On top of a robot's mast a camera head turns endlessly about a fixed spindle. Your part carries the head on two ball bearings, each 20 × 32 × 7 mm.

Datum is the top face, on which the head's base plate lies; distances run down.
- Upper bearing: 0 to 7 mm. It slides onto the spindle together with your part.
- Lower bearing: 30 to 37 mm. It is already pressed on the spindle.
- Base plate: 3.4 mm screw holes on a 58 mm circle at 60°, 160°, 200° and 300°, and holes for 3 mm dowels on the same circle at 90° and 270°. The dowels set the distance of the pan gears.

No assembly force may go through the balls. The head weighs about 1.5 kg, its centre 120 mm above the datum, and the mast may lie level. Outdoors; 100 a year.

With the mast level, the head's weight makes about 2 N m at the bearings. Their centres are 30 mm apart, so each carries some 70 N: alignment matters more than strength. I turn the piece from 6061 bar.

The upper seat is 31.98 mm, and its bearing is pressed in by the outer ring. The lower seat is 32.04 mm, so it slips over the bearing already on the spindle and is bonded there. Neither step pushes through the balls. Between them a 29 mm bore leaves a shoulder for each outer ring.

The plate's 58 mm circle asks for a 70 mm top, while the lower bearing needs only 44 mm, which leaves 6 mm of wall. A cone joins the two and sheds the spare metal. Four M3 threads and two 3 mm dowel holes go into the thick top.

The model, in FreeCAD:

```python
"""Pan housing. z runs up the spindle's axis; the datum, the top face, lies on z = 540."""

import math

import FreeCAD as App
import Part
from FreeCAD import Vector

EDGE = 0.3  # broken edge of turned pieces
PRESS = 0.02  # interference of a bearing's outer ring in aluminium (N7)
GLUE_GAP = 0.04
DOWN = Vector(0, 0, -1)
BEARING_OD, BEARING_WIDTH = 32, 7  # 6804
CONE_FROM, CONE_TO, CONE_SMALL, CONE_LARGE, CONE_PCD, CONE_SCREWS = 503, 540, 44, 70, 58, [60, 160, 200, 300]
CONE_DOWELS, CONE_DOWEL, CONE_DOWEL_L = [(0, -CONE_PCD / 2), (0, CONE_PCD / 2)], 3, 10  # they set the pan gears' distance


def polar(r, angle):
    return r * math.cos(math.radians(angle)), r * math.sin(math.radians(angle))


def level(z, points):
    return [Vector(x, y, z) for x, y in points]


def half_section(*corners):
    """Half the section of a turned piece from (diameter, z) corners. Square outer corners are broken by EDGE."""
    spots = [Vector(d / 2, 0, z) for d, z in corners]
    sense = sum(a.cross(b).y for a, b in zip(spots, spots[1:] + spots[:1]))
    points = []
    for k, spot in enumerate(spots):
        back = (spots[k - 1] - spot).normalize()
        on = (spots[(k + 1) % len(spots)] - spot).normalize()
        square_outer = on.cross(back).y * sense > 0 and abs(back.dot(on)) < 0.01
        points += [spot + back * EDGE, spot + on * EDGE] if square_outer else [spot]
    return Part.Face(Part.makePolygon(points + points[:1]))


def holes(d, depth, points):
    return [Part.makeCylinder(d / 2, depth, point, DOWN) for point in points]


upper = BEARING_OD - PRESS  # the ring is pressed in
lower = BEARING_OD + GLUE_GAP  # the ring slides in and is held by a retaining compound
section = half_section(
    (CONE_SMALL, CONE_FROM),
    (CONE_SMALL + 2, CONE_FROM + 6),
    (CONE_LARGE, CONE_TO - 12),
    (CONE_LARGE, CONE_TO),
    (upper, CONE_TO),
    (upper, CONE_TO - BEARING_WIDTH),
    (upper - 3, CONE_TO - BEARING_WIDTH),
    (upper - 3, CONE_FROM + BEARING_WIDTH),
    (lower, CONE_FROM + BEARING_WIDTH),
    (lower, CONE_FROM),
)
cone = section.revolve(Vector(0, 0, 0), Vector(0, 0, 1), 360)
cone = cone.cut(
    holes(3, 7.5, level(CONE_TO, [polar(CONE_PCD / 2, a) for a in CONE_SCREWS]))
    + holes(CONE_DOWEL, CONE_DOWEL_L / 2 + 1, level(CONE_TO, CONE_DOWELS))
)

result = cone
Part.show(result)
```
